- Passes a thumb's press to a switch inside a hand-held toy remote.
- Datum: the case's outer face, depths inward.
- Case: 1.6 thick, with a 6.0 hole.
- Switch plunger: 3.5 across, flat top at 2.5 deep, moves 0.25 at 1.6 N and springs back by itself.
- The nearest button of the same kind is 8.4 away, centre to centre.
- It must never hold the switch down when released, and must not fall out of the case.
- Found by feel, without looking.
- Assembly: dropped in from behind, with the case face down.
- 600,000 a year.

The switch is also the spring, so the button is a single round piece. ABS in a two-plate mould suits it, with the gate on the flange, out of sight.

The stem is 5.6 mm across, 0.2 mm clear all round, and stands 4 mm proud with a 1.4 mm rounded edge for the thumb to find.

A flange 7.4 mm across keeps it in the case and leaves 1 mm to the next button's flange. It is 0.9 mm thick and lies 0.4 mm behind the wall, so the wall can't press it on the switch.

That puts the flange's underside at 2.9 deep, below the plunger's top. A 0.4 mm recess therefore takes the plunger. A core hole up the middle leaves walls of about 1.4 mm, which avoids sink marks.

The model, in build123d:

```python
"""Trim button. Z points out toward the thumb, from 0 at the flange's underside, 2.9 deep in the case.

FACE, PCB_TOP and BUTTON_Z are heights from the back of the case.
"""

import functools
from build123d import *

FACE = 25
CASE_WALL = 1.6
BUTTON_D, BUTTON_OUT = 5.6, 4
BUTTON_FLANGE, BUTTON_PLAY = 0.9, 0.4  # free play under the shell, so that no switch is held down
PCB_TOP = 16.5
TACT_H = 6
BUTTON_Z = FACE - CASE_WALL - BUTTON_PLAY - BUTTON_FLANGE


def turned(*points, radii=None):
    """A solid of revolution about Z from its (radius, z) corners; radii rounds the corners with those numbers."""
    with BuildPart() as body:
        with BuildSketch(Plane.XZ) as section:
            Polygon(*points, align=None)
            for corner, radius in (radii or {}).items():
                fillet(section.vertices().sort_by_distance(points[corner])[0], radius)
        revolve(axis=Axis.Z)
    return body.part


@functools.cache
def make_round_button():
    """Its recess lies on the switch's plunger."""
    r, high, recess = BUTTON_D / 2, FACE + BUTTON_OUT - BUTTON_Z, PCB_TOP + TACT_H - BUTTON_Z
    return turned((1.35, recess), (2.1, recess), (2.25, 0), (r + 0.9, 0), (r + 0.9, BUTTON_FLANGE), (r, BUTTON_FLANGE), (r - 0.07, high), (0, high), (0, high - 1.4), (1.25, high - 1.4), radii={6: 1.4})


result = make_round_button()
```
